- Front end of a 1.5 kW servo motor: it holds the rotor's front bearing and is the motor's mounting face. IP54.
- Datum: the mounting face, on the axis.
- Ahead: a 130 mm square seat with a 110 mm recess, 4.5 mm deep at its edge and clear for at least 6 mm inside 98 mm, and four M8 bolts on a 145 mm circle at 45°, their heads on the motor's side.
- Behind: the motor body's end at 13 mm, 102 mm square with a 90 mm bore. Four M5 tie screws on a 111 mm circle at 45° end 1.5 mm short of the datum.
- Bearing 20 x 47 x 14, its front face 2 mm ahead of the datum. It locates the rotor both ways.
- The winding's end, a ring from 60.5 to 76 mm across, comes to 8.5 mm behind the datum and needs about 3 mm of air. The stator's stack and the rotor begin 17.5 mm behind the datum.
- Loads: 11.4 N·m; 250 N down, 110 mm behind.

Three fits have to share one axis: the 109.96 mm pilot, the bearing's seat and the 89.96 mm spigot in the motor body. All are turned on an A380 die casting. The bearing seat and spigot both open rearward, so one clamping can reach them.

A 2.5 mm lip in front of the bearing and a circlip groove behind it hold the rotor both ways. The lip's 40 mm hole leaves the inner ring within reach for pressing.

The spigot carries an O-ring in a groove of 87.7 mm. A 1.5 mm cord in 1.15 mm of room is squeezed by 23 %.

The spigot is 4 mm long and ends 17 mm behind the datum, 0.5 mm short of the stator's stack. At 4.5 mm it would end just where the stack begins, and a stack that sits slightly forward would hold the shield off the motor body. Behind the O-ring's groove stands a wall of 1 mm. The chamfer takes half of it, which leaves 0.5 mm of land at full diameter, against 1 mm ahead.

Outside the motor's square, the plate is only 2.5 mm thick. The M8 bolts bear on corner lugs of the full 13 mm. The tie screws get 11.5 mm of thread. Round the winding's end, a room of 83 mm and a slim bearing boss keep the 3 mm of air.

The part in CadQuery (millimetres):

```python
"""Front shield."""

import math
import cadquery as cq

# Two places along the whole gearmotor, of which only the distance counts here. The part's own z is 0 at the mounting face and points ahead
X_MOTOR = -206  # mounting face
X_BODY = -219  # motor body's end
WALL = 4  # die castings
STOCK = 0.5  # on cast faces that are machined
LEAD_IN = 0.5  # chamfer of seats, spigots and shaft steps
EDGE_BREAK = 0.3  # chamfer of cut edges that a hand meets
SLIP = 0.04  # comes off a spigot or a sliding shaft
CLEARANCE = {3: 3.4, 4: 4.5, 5: 5.5, 6: 6.6, 8: 9}
PITCH = {3: 0.5, 4: 0.7, 5: 0.8, 6: 1, 7: 0.75, 8: 1.25, 10: 1.5}
B6204 = (20, 47, 14)
CLIP_47 = (49.5, 1.75, 1.85, 6.4, 4.4, 2.5)
ADAPTER_W = 130
MOTOR_PCD, MOTOR_BOLT = 145, 8
PILOT_D = 110
PILOT_H = 3.5
BODY_W, BODY_FLAT, BODY_NOTCH, BODY_FLUTE = 102, 38, 2.5, 1.3  # the flutes stop short of the tie screws
STATOR_D = 90
TIE_PCD, TIE_SCREW = 111, 5
SHIELD_SPIGOT_H, SHIELD_ROOM_D = 4, 83  # the spigot ends 0.5 short of the stator's stack
ORING_GROOVE_D, ORING_GROOVE_W, ORING_GROOVE_AT = 87.7, 2, 1
FRONT_PLATE_T, FRONT_L, LUG_W, LUG_EDGE = 2.5, X_MOTOR - X_BODY, 17.5, 61
FRONT_BEARING, FRONT_LIP, FRONT_HOLE, FRONT_BOSS_D, FRONT_FLOOR = 2, 2.5, 40, 54, -3.5
FRONT_CLIP_LEVEL, FRONT_BOSS_END = FRONT_BEARING - B6204[2], -16  # the front bearing locates the rotor both ways


def polar(diameter, angles):
    return [(diameter / 2 * math.cos(math.radians(a)), diameter / 2 * math.sin(math.radians(a))) for a in angles]


CORNERS = range(45, 360, 90)


def drafted(outline, start, end, angle):
    """The outline raised from level start to level end, leaning in by angle."""
    return cq.Workplane("XY", origin=(0, 0, start)).placeSketch(outline).extrude(end - start, taper=angle)


def revolved(points):
    """A solid of revolution about z from (diameter, level) points."""
    return cq.Workplane("XZ").polyline([(d / 2, z) for d, z in points]).close().revolve(360, (0, 0), (0, 1))


def drafted_disc(diameter, start, end, angle, edge=0, places=((0, 0),)):
    """Discs raised from level start to level end, leaning in by angle, their far edge rounded."""
    far = diameter - 2 * abs(end - start) * math.tan(math.radians(angle))
    disc = revolved([(0, start), (diameter, start), (far, end), (0, end)])
    if edge:
        disc = disc.faces(">Z" if end > start else "<Z").edges().fillet(edge)
    solid = disc.val()
    return cq.Workplane("XY").pushPoints(list(places)).eachpoint(lambda loc: solid.moved(loc))


def cored(diameter, places, mouth, floor):
    """Core pins, which lead holes that are drilled afterwards."""
    return drafted_disc(diameter, mouth, floor, 2, places=places)


def seat(diameter, mouth, floor, lead_in=LEAD_IN):
    """The room of a bore from its chamfered mouth to its floor."""
    way = math.copysign(1, floor - mouth)
    return revolved([(0, mouth), (diameter + 2 * lead_in, mouth), (diameter, mouth + way * lead_in), (diameter, floor), (0, floor)])


def drilled(diameter, places):
    """Drills that go right through the part."""
    return cq.Workplane("XY").pushPoints(places).circle(diameter / 2).extrude(50, both=True)


def tap_drill(thread):
    return round(thread - PITCH[thread] + 0.01, 1)


def motor_outline(grow=0):
    """The square of the motor, with its notched and fluted corners."""
    half, flat, notch = BODY_W / 2 + grow, BODY_FLAT + grow, BODY_W / 2 + grow - BODY_NOTCH
    flute = (notch + flat) / 2 - BODY_FLUTE / math.sqrt(2)
    side = [(notch, -flat), (half, -flat), (half, flat), (notch, flat), (flute, flute), (flat, notch)]
    outline = cq.Sketch()
    for _ in range(4):
        for a, b in zip(side[:3], side[1:4]):
            outline = outline.segment(cq.Vector(*a), cq.Vector(*b))
        outline = outline.arc(*[cq.Vector(*p) for p in side[3:]])
        side = [(-y, x) for x, y in side]
    return outline.assemble().reset().vertices().fillet(1).reset()


def spigot_outline(face, way):
    """(diameter, level) points of a shield's spigot with its O-ring groove, from the end to the face."""
    d, end = STATOR_D - SLIP, face + way * SHIELD_SPIGOT_H
    near, far = face + way * ORING_GROOVE_AT, face + way * (ORING_GROOVE_AT + ORING_GROOVE_W)
    return [(d - 2 * LEAD_IN, end), (d, end - way * LEAD_IN), (d, far), (ORING_GROOVE_D, far), (ORING_GROOVE_D, near), (d, near), (d, face)]


def spigot_stock(face, way):
    """What the lathe takes off a shield's spigot and joint face."""
    end, beyond = face + way * SHIELD_SPIGOT_H, face + way * (SHIELD_SPIGOT_H + 1)
    return revolved([(SHIELD_ROOM_D - 4, end), *spigot_outline(face, way), (200, face), (200, beyond), (SHIELD_ROOM_D - 4, beyond)])


def front_shield_casting():
    face = -FRONT_L - STOCK
    plate = cq.Sketch().rect(ADAPTER_W, ADAPTER_W).reset().vertices().fillet(3).reset()
    lugs = (
        cq.Sketch()
        .rarray(2 * LUG_EDGE - LUG_W, 2 * LUG_EDGE - LUG_W, 2, 2)
        .rect(LUG_W, LUG_W)
        .reset()
        .vertices()
        .fillet(2.5)
        .reset()
    )
    webs = cq.Sketch().parray(TIE_PCD / 2 + 7.5, 45, 360, 4).rect(8, 6).reset()
    shield = (
        drafted(plate, STOCK, -FRONT_PLATE_T, 3)
        .faces("<Z")
        .edges()
        .fillet(0.5)
        .union(drafted(motor_outline(0.3), -FRONT_PLATE_T, face, 1.5))
        .union(drafted(lugs, -FRONT_PLATE_T, face, 1.5))
        .union(drafted(webs, -FRONT_PLATE_T, face + 2, 2))
    )
    # spigot, pilot and bearing boss
    shield = (
        shield.union(drafted_disc(STATOR_D + 3 * STOCK, face, face - SHIELD_SPIGOT_H, 3))
        .cut(drafted_disc(SHIELD_ROOM_D, face - SHIELD_SPIGOT_H, FRONT_FLOOR, 2.5, 1.5))
        .union(drafted_disc(FRONT_BOSS_D + 1, FRONT_FLOOR, FRONT_BOSS_END, 2.5))
        .union(drafted_disc(FRONT_BOSS_D, STOCK, FRONT_BEARING + FRONT_LIP, 5, 1))
        .union(revolved([(PILOT_D - 7.5, STOCK), (PILOT_D + 3 * STOCK, STOCK), (PILOT_D + 2 * STOCK, PILOT_H + STOCK), (PILOT_D - 6.5, PILOT_H + STOCK)]))
        .cut(drafted_disc(B6204[1] - STOCK, FRONT_BOSS_END, FRONT_BEARING - STOCK, 2.3))
        .cut(drafted_disc(FRONT_HOLE, FRONT_BEARING - STOCK, FRONT_BEARING + FRONT_LIP, 6))
    )
    # pockets and pins that keep the walls even
    pockets = (
        cq.Sketch()
        .circle(PILOT_D / 2 - 4.5)
        .rect(BODY_W - 5, BODY_W - 5, mode="i")
        .circle(STATOR_D / 2 - 0.5, mode="s")
        .rect(BODY_W, 6, mode="s")
        .rect(6, BODY_W, mode="s")
        .reset()
        .vertices()
        .fillet(1.2)
        .reset()
    )
    pins = polar(TIE_PCD - 1, [a + s * 9.5 for a in CORNERS for s in (-1, 1)])
    return (
        shield.cut(drafted(pockets, STOCK, face + WALL, 3))
        .cut(drafted_disc(6, face, -WALL, 3, places=pins))
        .cut(cored(CLEARANCE[MOTOR_BOLT] - 0.6, polar(MOTOR_PCD, CORNERS), face, -1))
        .cut(cored(tap_drill(TIE_SCREW) - 0.3, polar(TIE_PCD, CORNERS), face, -2))
    )


def lug_faces(shield):
    return [
        face
        for face in shield.faces("|Z").vals()
        if abs(face.Center().z + FRONT_L) < 0.001 and math.hypot(face.Center().x, face.Center().y) > TIE_PCD / 2
    ]


pilot = PILOT_D - SLIP
shield = (
    front_shield_casting()
    .cut(spigot_stock(-FRONT_L, -1))
    .cut(seat(B6204[1], FRONT_BOSS_END, FRONT_BEARING))
    .cut(cq.Workplane("XY", origin=(0, 0, FRONT_CLIP_LEVEL)).circle(CLIP_47[0] / 2).extrude(-CLIP_47[2]))
    .cut(revolved([(pilot - 10, PILOT_H), (pilot - 2 * LEAD_IN, PILOT_H), (pilot, PILOT_H - LEAD_IN), (pilot, 0), (200, 0), (200, PILOT_H + 1),
                   (pilot - 10, PILOT_H + 1)]))
    .cut(drilled(CLEARANCE[MOTOR_BOLT], polar(MOTOR_PCD, CORNERS)))
    .cut(drilled(TIE_SCREW, polar(TIE_PCD, CORNERS)))
)
shield = shield.newObject([edge for lug in lug_faces(shield) for edge in lug.outerWire().Edges()]).chamfer(EDGE_BREAK)

result = shield
```
